Heated aluminium strips stand up through openings in a deck and float on springs. Spills must not get down past them to the wiring. This part closes the gap round a single strip, and 2,400 are needed a year.

- Strip: 7 x 76 with 1 mm corner radii, straight sides, up to 120 °C. It moves 1 mm up and down from its working height. With no well plate pressing on it, it stands at the top of this travel.
- Deck opening: 13 x 82, centred on the strip.
- Round the opening, the deck's top has a recess 16 x 85 and 0.5 deep, corner radii 2.6. The surface must end flush for wiping.

The springs are soft, about 1 N each and one for each strip, so the part must hardly resist the strip's movement. It meets water, reagents and 70% ethanol.

A rigid collar would need a sliding gap, and a gap leaks. A flat rubber diaphragm follows the strip instead.

It is cut by laser from 0.25 mm EPDM sheet, which needs no tool. The deck's designer is asked to make the recess 0.25 deep instead of 0.5, so that the sheet lies flush. EPDM suits the heat and ethanol. The outline is 15.8 x 84.8, leaving 0.1 mm all round and a 1.4 mm border to glue down.

The hole is 6.7 x 75.7, so the edge presses on the strip by 0.15 on every side. That also supplies slack: a free band 3.15 wide spans a 3.0 gap. With the strip 1 mm up or down, the slanting distance is 3.16, so the rubber barely stretches there. In between, it pushes. At 0.5 mm from working height the distance is 3.04, so a band of 0.5 sheet would be squeezed by 3.5%. With a modulus of 3.5 MPa that is 10 N round the strip's 164 mm, of which 1.6 N acts along the travel, toward its nearer end. Bending takes back 0.3 N. The remaining 1.3 N would be more than the strip's share of the springs. A 0.25 sheet bows instead. Held at both edges, it does so at 4π² x 3.5 x 0.25³ / 12 / 3.15² = 0.018 N/mm, or 3 N round the strip. At most 0.5 N of that acts along the travel there. The push peaks 0.7 mm from working height, where the distance is 3.08 and the band is about to straighten: 3 x 0.7 / 3.08 = 0.7 N. That is still less than the strip's share, so the springs stay in charge, but with only 0.3 N to spare.

The grip alone is no seal, for it nearly vanishes at the ends of travel. It is best at working height. But the strip stands at the upper end whenever the plate is out, and that is when the deck is wiped.

So the hole's edge is glued to the strip all round with flexible, neutral-curing silicone, on primed rubber. The strip is held at working height, 1 mm below its upper stop, until the glue has set. Glued at the top, the edge would have to follow it 2 mm down, where the distance is 3.6 and the rubber would stretch by 14%. The cost is that a strip comes out only after its glue is cut.

The part in CadQuery (millimetres):

```python
"""Strip apron. A rubber diaphragm, bonded flush into the deck; it hugs its strip against spills, and flexes as the strip floats."""

import cadquery as cq

WELL = 9
STRIP_W = 7
STRIP_L = 76
STRIP_R = 1
APRON_T = 0.25      # also the depth asked for the deck's recess, now 0.5
APRON_W = 4.5
APRON_GRIP = 0.15   # slack for the float; the hole's edge is glued to the strip


def strips_outline(count, margin):
    return (
        cq.Sketch()
        .rect((count - 1) * WELL + STRIP_W + 2 * margin, STRIP_L + 2 * margin)
        .vertices()
        .fillet(2.6)
    )


count = 1

strip = (
    cq.Sketch()
    .rect(STRIP_W - 2 * APRON_GRIP, STRIP_L - 2 * APRON_GRIP)
    .vertices()
    .fillet(STRIP_R - APRON_GRIP)
)

apron = cq.Workplane("XY").placeSketch(strips_outline(count, APRON_W - 0.1)).extrude(APRON_T)
strips = (
    cq.Workplane("XY")
    .rarray(WELL, 1, count, 1)
    .placeSketch(strip)
    .extrude(APRON_T)
)

result = apron.cut(strips)
```
